Rollers of a belt's side chain, 19.05 mm in diameter and 31.75 mm apart, need a path to run on through a conveyor's intake. Taken from the centre of the casing's lower bend, the pin line starts 203 mm straight below, runs level for 1,287 mm, bends up 18° on a 203 mm radius, then goes straight for 62 mm to its tangent point on a tail wheel with a 29.3 mm tread radius. The belt comes off that wheel, sometimes slack and sagging, at 25 mm/s. The rollers run 11.4 to 19 mm from the casing wall's inner face, and chain plates reach 7.5 mm below the pins. Each roller carries less than 10 N, in coolant with fine chips. 600 a year.

Loads are small, so wear, straightness and cost decide. Flat bar of 20 × 5 mm S235, cut to length and bent, needs no tooling and welds to the wall along its edge. Its 20 mm width carries the whole roller, whose inner end is 19 mm from the wall.

The top face lies 9.7 mm below the pin line: the roller's radius plus 0.2 mm. The chain plates then pass 2.2 mm above the bar.

The bar follows the level run and the 18° bend, and ends about 31 mm before the tangent point, clear of the wheel. Its last part turns down by 30° and falls 12 mm. A roller on a sagging belt meets this slope and climbs it, where a plain end would catch it.

The part in CadQuery (millimetres):

```python
"""Intake track."""

from math import cos, radians, sin
import cadquery as cq

TRACK_W, TRACK_T = 20, 5  # flat bar of the tracks
DEPTH = 102
INCLINE = 60
INTAKE_Z, HEAD_FLOOR = 104, 737  # undersides of the two level runs
CURVE_R = 175  # inside radius of the neck (upper curve) and the knee (lower curve)
NECK_X = 403
TAIL_X = 2450
TAIL_R = 66
TOE_R = 10
TRACK_TOE_L, TRACK_TOE_ANGLE = 20, 30  # a track's toe falls 12, to pick up a slack belt
CARRY_H = 74
RETURN_H = 27
RISE = 18  # the belt climbs to the tail more steeply than the casing, and so keeps clear of the ramp's foot
ROLLER_D = 19.05
TRACK_PLAY = 0.2
TAIL_TOE_GAP = 26.5
OUTER_R = CURVE_R + DEPTH
INCLINE_L = (HEAD_FLOOR - INTAKE_Z - (CURVE_R + OUTER_R) * (1 - cos(radians(INCLINE)))) / sin(radians(INCLINE))
KNEE = (NECK_X + (CURVE_R + OUTER_R) * sin(radians(INCLINE)) + INCLINE_L * cos(radians(INCLINE)), INTAKE_Z + OUTER_R)
INTAKE_L = TAIL_X - KNEE[0]
WHEEL_R = TAIL_R - RETURN_H  # of the pin axes round the tail
HOLLOW_R = OUTER_R - CARRY_H
RISE_L = (TAIL_R + WHEEL_R * cos(radians(RISE)) - CARRY_H - HOLLOW_R * (1 - cos(radians(RISE)))) / sin(radians(RISE))
LEVEL_L = INTAKE_L - (WHEEL_R + HOLLOW_R) * sin(radians(RISE)) - RISE_L * cos(radians(RISE))
UNDER = ROLLER_D / 2 + TRACK_PLAY


def toward(point, heading, length):
    return point[0] + length * cos(radians(heading)), point[1] + length * sin(radians(heading))


def follow(point, heading, leg, share=1):
    """The point and heading after that share of a leg."""
    if not isinstance(leg, tuple):
        return toward(point, heading, leg * share), heading
    turn = leg[1] * share
    return toward(point, heading + turn / 2, 2 * leg[0] * sin(radians(abs(turn) / 2))), heading + turn


def strip(plane, point, heading, legs, start, end):
    """The section of a bent sheet or bar that lies from start to end on the left of a course."""
    course = []
    for leg in legs:
        marks = [follow(point, heading, leg, share) for share in (0, 0.5, 1)]
        course.append((isinstance(leg, tuple), marks))
        point, heading = marks[-1]
    back = [(bent, marks[::-1]) for bent, marks in reversed(course)]

    section = cq.Workplane(plane)
    for left, side in ((start, course), (end, back)):
        p, h = side[0][1][0]
        corner = toward(p, h + 90, left)
        section = section.moveTo(*corner) if side is course else section.lineTo(*corner)
        for bent, marks in side:
            _, b, c = (toward(p, h + 90, left) for p, h in marks)
            section = section.threePointArc(b, c) if bent else section.lineTo(*c)
    return section.close()


def formed(point, heading, legs, start, end, width):
    """Sheet or flat bar of one width, bent along a course in the side view."""
    return strip("XZ", point, heading, legs, start, end).extrude(width / 2, both=True)


TRACK_TOE = (UNDER + TRACK_T + TOE_R, -TRACK_TOE_ANGLE)
TOE_RUN = TRACK_TOE[0] * sin(radians(TRACK_TOE_ANGLE)) + TRACK_TOE_L * cos(radians(TRACK_TOE_ANGLE))
RAMP_TRACK_L = RISE_L - TAIL_TOE_GAP - TOE_RUN
point = (0, -HOLLOW_R)
heading = 0
legs = [LEVEL_L, (HOLLOW_R, RISE), RAMP_TRACK_L, TRACK_TOE, TRACK_TOE_L]

result = formed(point, heading, legs, -UNDER - TRACK_T, -UNDER, TRACK_W)
```
